The rail over an analytical balance's left door ends in the open, and one part must close that end, stop the door, hold a corner of the removable front pane and carry a corner of the lid. Measured from the top front corner of the rail's inner face, the rail is 17 mm wide and 28 mm deep, and its inner web has 3.4 mm holes 7 and 20 mm back and 13 mm down, with M3 threads in a slide beyond. The 0.5 kg door, 3 mm thick and centred 12 mm outboard, stops 5 mm ahead of the rail; the 3 mm pane's front face is there too, its edge 2.65 mm inboard, to be freed by hand at about 6 N; a 6 x 3 mm bumper, 4.6 mm inboard and 2.3 mm back, meets the lid 5 mm down with under 1 N; 3,000 a year, wiped with ethanol.

Four jobs meet at one rail end, and a moulding can do them all in one piece. I use ABS, which bends far enough for a snap.

The hollow body has 1.6 mm walls and reaches 12 mm ahead of the rail. A notch in its underside lets the door in and stops it at 5 mm. An arm 2.4 mm thick runs 25 mm back along the web and takes both screws.

The pane is held by a sprung detent on the arm, 1 mm thick, 4 mm tall and 9.8 mm long from root to nose. The nose stands out 1.3 mm, and the pane's edge is 0.25 mm away, so it must give 1.05 mm. That strains the root by 1.5 x 1 x 1.05 / 9.8² = 1.6%, which ABS stands repeatedly. The 6 N is to be tested. A lip 0.15 mm behind the glass takes pushes from the front.

The wall beside the detent is set back 0.2 mm, so the mould shuts on a 3 degree slope between the detent's root and the wall's rear edge, without rubbing. A 1.8 mm shelf carries the bumper.

CAD program (build123d, mm):

```python
"""Left cap. Closes the rail and ends the door's travel. Its arm carries the lid's bumper, and a detent that holds the front pane with 6 N, until a hand swings it out."""

from math import radians, tan
from build123d import *

CUT = Mode.SUBTRACT
SHUT_OFF = 3
GLASS, DOOR_X, PANE_Y, CEILING = 3, 90.5, -91, 355
RAIL_X = 80
RAIL_Y = -86
RAIL_Z = 360
RAIL_OUTSIDE = [(0, -21), (0, 0), (12.5, 0), (17, -4), (17, -12), (16.5, -28), (15, -28)]
SLIDE_Z = 347
SLIDE_H = 16
CAP_L = 12
CAP_ARM = 2.4
CAP_SCREWS = (-79, -66)
DETENT_Z, DETENT_H, DETENT_T, DETENT_ROOT, BUMPER, BUMPER_H = -14.5, 4, 1, 3.5, (-4.6, 2.3), 3  # from the rail's corner


def block(x0, x1, y0, y1, z0, z1, mode=Mode.ADD):
    with Locations(((x0 + x1) / 2, (y0 + y1) / 2, (z0 + z1) / 2)):
        Box(abs(x1 - x0), abs(y1 - y0), abs(z1 - z0), mode=mode)


def posts(points, d, z0, z1, draft=0, mode=Mode.ADD, on=Plane.XY):
    """Bosses or holes, d across at z0, that widen by their draft toward z1."""
    h = abs(z1 - z0)
    with Locations(*[on.location * Pos(*p, (z0 + z1) / 2) * Rot(180 * (z1 < z0), 0, 0) for p in points]):
        if draft:
            Cone(d / 2, d / 2 + h * tan(radians(draft)), h, mode=mode)
        else:
            Cylinder(d / 2, h, mode=mode)


def holes(points, d, z0, z1, draft=0, on=Plane.XY):
    posts(points, d, z0, z1, draft, CUT, on)


def tapered(plan, z0, z1, draft, inset=0, edge=0):
    """The outline plan(inset) at z0, leaning in by its draft toward z1, where its edge may be rounded."""
    with BuildPart() as body:
        loft([Pos(0, 0, z0) * plan(inset), Pos(0, 0, z1) * plan(inset + abs(z1 - z0) * tan(radians(draft)))], ruled=True)
        if edge:
            fillet(body.edges().group_by(Axis.Z, reverse=z1 > z0)[0], edge)
    return body.part


def oblong(w, l, r=0, at=(0, 0)):
    def plan(inset):
        with BuildSketch() as sketch, Locations(at):
            Rectangle(w - 2 * inset, l - 2 * inset)
            if r:
                fillet(sketch.vertices(), max(r - inset, 1))
        return sketch.sketch
    return plan


def outline(points):
    def plan(inset):
        with BuildSketch() as sketch:
            Polygon(*points, align=None)
            if inset:
                offset(amount=-inset, kind=Kind.INTERSECTION)
        return sketch.sketch
    return plan


def cap_body(wall):
    with BuildPart() as body:
        add(tapered(outline(RAIL_OUTSIDE[:-1]), 0, CAP_L + 1, 1, wall).moved(Rot(90, 0, 0)))
        for facet in ((0.12, -1, 0), (-0.45, -1, 0), (0, -1, -0.3)):
            split(bisect_by=Plane((8.5, -CAP_L, -15.5), z_dir=facet).offset(-wall), keep=Keep.BOTTOM)
        if wall:
            fillet(body.edges() - body.edges().group_by(Axis.Y)[-1], wall / 2)
    return body.part


def door_notch():
    return tapered(oblong(GLASS + 1, 10, at=(DOOR_X - RAIL_X + GLASS / 2, -25)), RAIL_Y - PANE_Y, 0, -SHUT_OFF).moved(Rot(90, 0, 0))


def detent_gap():
    """Behind the detent the cap's wall is set back, so that the mould shuts on a slope"""
    back = DETENT_ROOT * tan(radians(SHUT_OFF))
    with BuildPart() as gap:
        with BuildSketch(Plane.XY.offset(DETENT_Z)):
            Polygon((-CAP_ARM, DETENT_ROOT), (-CAP_ARM, -CAP_L), (back + CAP_L * tan(radians(1)), -CAP_L), (back, 0), (0, DETENT_ROOT), align=None)
        extrude(amount=DETENT_H / 2 + 1, both=True)
    return gap.part


side = -1

z, pane = SLIDE_Z - RAIL_Z, PANE_Y - RAIL_Y
low, high, x, lip = z - SLIDE_H / 2, CEILING - BUMPER_H - RAIL_Z, -CAP_ARM, pane + GLASS + 0.15
with BuildPart() as cap:
    add(cap_body(0))
    add(cap_body(1.6), mode=CUT)
    add([door_notch(), detent_gap()], mode=CUT)
    with BuildPart():
        add(tapered(oblong(6, high - low, at=(-3, DETENT_Z)), 0, RAIL_Y - CAP_SCREWS[1] - 5, 0.55).moved(Rot(90, 0, 0)))
        split(bisect_by=Plane.YZ.offset(x))
        block(x, 0.5, pane, 0, low, high)
        block(x, 0.5, pane, pane + GLASS, high, CEILING + GLASS - RAIL_Z)
        block(x - 2.5, x, lip, 0, low, high)
        block(BUMPER[0] - 3.2, x, lip, BUMPER[1] + 3.2, high - 1.8, high)
        block(x - 3, 1, pane, DETENT_ROOT, DETENT_Z - DETENT_H / 2 - 1, DETENT_Z + DETENT_H / 2 + 1, CUT)
        with BuildSketch(Plane.XY.offset(DETENT_Z)):
            Polygon((x, DETENT_ROOT), (x, pane + 0.2), (x - 1.3, pane - 1.1), (x - 1.3, pane - 1.4), (x, pane - 3.4), (x + DETENT_T - 0.1, pane - 3.4), (x + DETENT_T, DETENT_ROOT), align=None)
        extrude(amount=DETENT_H / 2, both=True)
    holes([(y - RAIL_Y, z) for y in CAP_SCREWS], 3.4, -3, 3, on=Plane.YZ)
    if side < 0:
        mirror(about=Plane.YZ, mode=Mode.REPLACE)

result = cap.part
```
